This part closes the underside of a cordless blender's base, which weighs 1 kg full and may stand in spilt water. Heights are from the table, radii from the centre line, in mm.

- A rubber foot ring, radius 22 to 34.5 and 1.5 thick, has its underside at 0.
- Four frame posts at x ±17, y ±21 end at 18.6, with 2.45 pilot holes 10 deep. The main board, 1.6 thick with 3.2 holes, is clamped against them.
- Two cells end at 8.2, on foam 6.4 thick that wants squeezing by about a quarter.
- The ABS shell, radius 39.2 outside, starts at 14. Its bore narrows from radius 38.2 there to 37.5 at 16.6, and seals on a 73 x 1.5 O-ring centred at 15.1.
- A plated ABS ring, bore 75, sits from 10.5 to 13.6.

One million a year.

The cover has to clamp the board, carry the cells and seat the O-ring, so one ABS moulding does all three, and the plated ring can be cemented to it. The floor's top is at 3.5 mm, which squeezes the foam to 4.7. Four bosses rise to the board's underside at 17. Each is hollow from below and ends in a 2.5 mm shelf with a 3.2 mm hole, so a 2.9 x 13 screw still has 8.9 mm of thread in the post. The wells lie 27 mm from the centre, under the foot ring, which hides and covers them.

The O-ring sits at radius 36.65 on a ledge. The shell's cone leaves it about 1.2 of its 1.5 mm. Below that, a 74.8 mm spigot takes the plated ring. The mould parts at the widest line, and its pins form the wells. The foot's edge is about 3.7 mm thick against a floor of 2 to 2.5 mm, so it may sink and needs a long hold.

CAD program (CadQuery, mm):

```python
"""Bottom cover."""

import cadquery as cq

FOOT_R = 39.2
SOLE_Z = 1
TRIM_Z = 10.5
FLOOR_Z, PAD_T, PAD_IN, PAD_OUT, SPIGOT_R, SPIGOT_Z = 3.5, 1.5, 22, 34.5, 37.4, 16.5
CORD = 1.5
CORD_FITTED = 1.2
FOOT_RING = 73
FOOT_RING_Z = 15.1
PLAY = 0.2
BOARD_Z = 17
POSTS = [(x, y) for x in (-17, 17) for y in (-21, 21)]


def outline(*points):
    """A face through the points; a third number rounds that corner."""
    sketch = cq.Sketch().polygon([p[:2] for p in points + points[:1]])
    for x, y, r in (p for p in points if len(p) == 3):
        sketch = sketch.vertices(cq.selectors.NearestToPointSelector((x, y, 0))).fillet(r).reset()
    return sketch


seat, ledge = (FOOT_RING + CORD - CORD_FITTED) / 2, FOOT_RING_Z - CORD / 2
profile = outline((0, SOLE_Z), (PAD_IN - PLAY, SOLE_Z), (PAD_IN - PLAY, PAD_T), (PAD_OUT + PLAY, PAD_T), (PAD_OUT + PLAY, SOLE_Z),
                  (FOOT_R - 2.5, SOLE_Z, 1.5), (FOOT_R - 0.2, 5.5, 4), (FOOT_R, TRIM_Z - 0.6), (FOOT_R - 0.5, TRIM_Z), (SPIGOT_R, TRIM_Z),
                  (SPIGOT_R - 0.05, ledge), (seat, ledge), (seat, SPIGOT_Z, 0.4), (seat - 1.1, SPIGOT_Z), (seat - 1.25, FLOOR_Z, 2), (0, FLOOR_Z))
cover = cq.Workplane("XZ").placeSketch(profile).revolve(360, (0, 0, 0), (0, 1, 0))

# screw wells
wells = cq.Workplane("XY", origin=(0, 0, PAD_T)).pushPoints(POSTS)
post = cq.Solid.makeCone(4.9, 4.5, BOARD_Z - PAD_T)
bore = cq.Solid.makeCone(3.3, 3, BOARD_Z - PAD_T - 2.5)
cover = (
    cover.union(wells.eachpoint(lambda loc: post.moved(loc)))
    .cut(wells.eachpoint(lambda loc: bore.moved(loc)))
    .cut(wells.circle(1.6).extrude(BOARD_Z))
)

result = cover
```
